- Closes the battery bay in the belly of a robot vacuum. It is opened only to change the pack, and must need a tool.
- Datum: centre of the bay opening, on the belly's seat face; z up. The opening is 57.6 (x) by 86 mm (y).
- Pack: 56 x 70 x 19 mm, 150 g, centred at y −7, underside at z 0.8. A soft pad above, squeezed by 0.5 mm, presses it down with about 10 N. Its lead needs the room from y 30 to 43.
- The skin around the door leaves a recess of 61.2 x 110.6 mm, corner radius 5.3; its outer face is at z −2.2 and must run on flush.
- Two pillars in the chassis, 6 mm across at (0, ±50), may be used for fixing. Each has a blind pilot hole of 2.3 mm, 6.4 mm deep from z 0.
- The belly can rest on a door sill: 26 N upward. Dust and damp floors.
- 100,000 a year.

The door has to carry the pack, keep it off its lead and slide over sills. It is a PC-ABS moulding, tough enough for knocks, 60.6 x 110 x 2.2 mm when screwed down, so it lies flush with 0.3 mm of gap all round. With 26 N in the middle of the 57.6 mm span, a strip 60 mm wide sees 26 x 57.6/4 over 60 x 2.2²/6, about 8 MPa.

Downward a flat door would be too limp. Pad and pack press on it with 11.5 N, and only the screws, 100 mm apart, hold it up. Taken as free to turn at the screws, with 2300 MPa and 60.6 x 2.2³/12 = 53.8 mm⁴, it would sag 5 x 11.5 x 100³/(384 x 2300 x 53.8) = 1.2 mm under a steady load, which is 9.5 N/mm. The pad eases by 20 N/mm as the door sinks, so the sag would end at 11.5/(9.5 + 20), about 0.4 mm: the long edges would stand proud and could catch on a sill, and the pad would keep only some 2 N. So the door is moulded with a crown, its middle 2.5 mm nearer the pack than its screw holes. Drawn flat by the screws, it pushes up with 9.5 x 2.5 = 24 N against the 11.5, and still with 12 N when creep has halved its stiffness, so its long edges stay on the seat. Lying flat costs it 24 x 100/8 over 60.6 x 2.2²/6, a steady 6 MPa.

The crown follows the sag line of an evenly loaded beam, so that it pushes evenly along the door; a plain arc would push only near the screws. Flattening lengthens the door by 0.2 mm at each end, so it is moulded that much shorter, with its holes as much closer together. The program draws it free, with its middle at the seat and its ends hanging.

Three ribs 0.8 mm high and 52 mm long set the pack's height; thin ribs leave no sink marks that matter outside. A fourth rib, 5 mm high at y 29.1, stops the pack from sliding into the lead's space.

Two countersunk 2.9 mm screws go into the pillars. They are 8 mm long, so they already reach 3.3 mm into the pillars while the ends still hang off the seat. Their heads lie flush, so they don't catch on a sill, and they satisfy the need for a tool. All ribs stand on one face, so the mould simply opens and closes.

CAD program (FreeCAD, mm):

```python
"""Battery door, free as it leaves the mould; its screws draw it flat. The brief's datum lies at (62.8, 0, 10.2) here; the axes point the same way."""

import math
import FreeCAD as App
import Part
from FreeCAD import Vector

WALL = 2.2
DRAFT = 1
BIG, SMALL = 2.9, 2.2  # thread-forming screws
CLEAR = {BIG: 3.3, SMALL: 2.6}
SIDES = (1, -1)  # left, right
COVER_Z = 8
BELLY_Z = 10.2
BAY_X = (34, 91.6)
BATTERY_SIZE, BATTERY_Y, BATTERY_Z = (56, 70, 19), -7, 11  # three 18650 cells
BAY_MID = sum(BAY_X) / 2
DOOR_SCREW = (BAY_MID, 49.8)  # drawn flat, the door grows by 0.2 at each end, and its holes meet the pillars at 50
CROWN = 2.5  # the middle of the free door lies so much nearer the pack than its screw holes


def pairs(*points):
    """Each point, and its mirror image on the right side."""
    return [(x, side * y) for x, y in points for side in SIDES]


def lean(height, draft=DRAFT):
    return height * math.tan(math.radians(draft))


def centred(length, width, at, z0, z1):
    return Part.makeBox(length, width, z1 - z0, Vector(at[0] - length / 2, at[1] - width / 2, z0))


def drafted(length, width, at, z0, z1, draft=DRAFT):
    """The outline at z0, narrowing toward z1."""
    x, y, height = length / 2, width / 2, z1 - z0
    inset = lean(height, draft)
    body = Part.makeWedge(-x, 0, -y, -y + inset, -x + inset, x, height, y, y - inset, x - inset)
    body.rotate(Vector(0, 0, 0), Vector(1, 0, 0), 90)  # a wedge narrows along y
    body.translate(Vector(at[0], at[1], z0))
    return body


def countersinks(places, z):
    """For countersunk screws that go in upward; 0.3 longer each way, as the free door slopes here."""
    tools = []
    for x, y in places:
        tools.append(Part.makeCylinder(CLEAR[BIG] / 2, WALL + 0.3, Vector(x, y, z)))
        tools.append(Part.makeCone(3.15, CLEAR[BIG] / 2, 3.15 - CLEAR[BIG] / 2, Vector(x, y, z - 0.3)))
    return tools


def door_outline(z0, z1):
    length, width = BAY_X[1] - BAY_X[0] + 3, 2 * (DOOR_SCREW[1] + 5)
    block = centred(length, width, (BAY_MID, 0), z0, z1)
    corners = [e for e in block.Edges if e.BoundBox.ZLength > (z1 - z0) / 2]
    return block.makeFillet(5, corners)


def hang(y):
    """How far the free door hangs off its seat: the sag line of an evenly loaded beam, so that it pushes evenly once it is flat."""
    part = (y / DOOR_SCREW[1]) ** 2
    return CROWN * (6 * part - part ** 2) / 5


def spline(points):
    curve = Part.BSplineCurve()
    curve.interpolate(points)
    return curve.toShape()


# the crowned plate, seen from its long side
inner, outer = [[Vector(0, y, z - hang(y)) for y in range(-60, 61, 10)] for z in (BELLY_Z, COVER_Z)]
profile = Part.Wire([
    spline(outer),
    Part.LineSegment(outer[-1], inner[-1]).toShape(),
    spline(inner[::-1]),
    Part.LineSegment(inner[0], outer[0]).toShape(),
])
door = Part.Face(profile).extrude(Vector(2 * BAY_MID, 0, 0))
door = door.common(door_outline(0, BELLY_Z + 1))

ribs = []
for y in (-30, BATTERY_Y, 16):  # ribs that carry the pack; all ribs are rooted 0.5 deep in the crowned plate
    ribs.append(centred(BATTERY_SIZE[0] - 4, 1.2, (BAY_MID, y), BELLY_Z - hang(y) - 0.5, BATTERY_Z - hang(y)))
stop_y = BATTERY_Y + BATTERY_SIZE[1] / 2 + 1.1
ribs.append(drafted(BATTERY_SIZE[0] + 0.6, 1.4, (BAY_MID, stop_y), BELLY_Z - hang(stop_y) - 0.5, BELLY_Z - hang(stop_y) + 5))
door = door.multiFuse(ribs).removeSplitter()

for tool in countersinks(pairs(DOOR_SCREW), COVER_Z - CROWN):
    door = door.cut(tool)

result = door
Part.show(result)
```
